Seven cables and hoses enter a robot's forearm through its roll joint, in a bundle 23 mm thick. This part lines the hole and holds the bundle, so that the joint's ±180° of twist stays behind it.

1. The datum is the forearm's rear joint face; depths run forward into the forearm, an aluminium casting.
2. The wall has a recess 39 mm across and 2.1 mm deep, then a 32 mm bore. It ends at 38 mm.
3. A steel hub with a 28 mm hole closes against the datum face and must seat there fully.
4. The bundle wears a split rubber sleeve, 1.7 mm thick and 11 mm long, and is tied down over it with a 9 mm wide hose clip for 20 to 32 mm. The opened clip and a screwdriver reach it through a side window between 36 and 65 mm.
5. Cables must not rub on an edge at either end.
6. Quantity: 500 a year.

The bundle needs a smooth mouth and something firm to be clipped to, so one turned tube does both. It is 6061-T6: it expands with the casting it is pressed into, and it machines quickly.

The bore is 26 mm, 3 mm over the bundle. The mouths are rounded, 3 mm where the cables twist and 1.5 mm at the far end. The outside is 32.05 mm for a press fit, and tapers over the last 2 mm of the wall.

A 38 mm flange, 2 mm thick, lies 0.1 mm below the joint face. The hub therefore seats on the forearm, yet the tube can't back out.

The tube runs on to 59 mm. Half of its last 13 mm is milled away, which leaves a tongue inside the window. The hose clip goes round tongue and bundle together and presses the cables into the half shell. The rubber sleeve keeps the steel band and the tongue's milled edges off them.

The model, in CadQuery:

```python
"""Cable anchor."""

import cadquery as cq

FOREARM_LENGTH = 660
LEAD_IN = 0.5
NIP = 0.1  # the flange lies this far below the joint face

A4_FACE = -231
ANCHOR_BORE, ANCHOR_OUTER, ANCHOR_WIDTH = 26, 32, 59
ANCHOR_FLANGE = (38, 2)
A4_OUTPUT = FOREARM_LENGTH + A4_FACE
HUB_T = 19
HUB_FACE = A4_OUTPUT - HUB_T
SCREW_FACE = 372

ANCHOR_R = ANCHOR_OUTER / 2 + 0.025
TONGUE = 13
ANCHOR_SEAT_END, TONGUE_R = HUB_FACE - SCREW_FACE, ANCHOR_OUTER / 2 - 0.5

bore_r = ANCHOR_BORE / 2
flange_r = ANCHOR_FLANGE[0] / 2
flange_top = ANCHOR_FLANGE[1] + NIP

anchor = (
    cq.Workplane("XZ")
    .moveTo(flange_r - LEAD_IN, NIP)
    .lineTo(flange_r, NIP + LEAD_IN)
    .lineTo(flange_r, flange_top)
    .lineTo(ANCHOR_R, flange_top)
    .lineTo(ANCHOR_R, ANCHOR_SEAT_END - 2)
    .lineTo(TONGUE_R, ANCHOR_SEAT_END)
    .lineTo(TONGUE_R, ANCHOR_WIDTH - 0.3)
    .lineTo(TONGUE_R - 0.3, ANCHOR_WIDTH)
    .lineTo(bore_r + 1.5, ANCHOR_WIDTH)
    .tangentArcPoint((bore_r, ANCHOR_WIDTH - 1.5), relative=False)
    .lineTo(bore_r, NIP + 3)
    .tangentArcPoint((bore_r + 3, NIP), relative=False)
    .close()
    .revolve(360, (0, 0), (0, 1))
)

# Half of the ring is cut away at the end, which leaves the tongue
tongue_cut = (
    cq.Workplane("XY")
    .box(TONGUE_R + 0.5, 56, 24, centered=(False, True, False))
    .translate((-TONGUE_R - 0.5, 0, ANCHOR_WIDTH - TONGUE))
)

result = anchor.cut(tongue_cut)
```
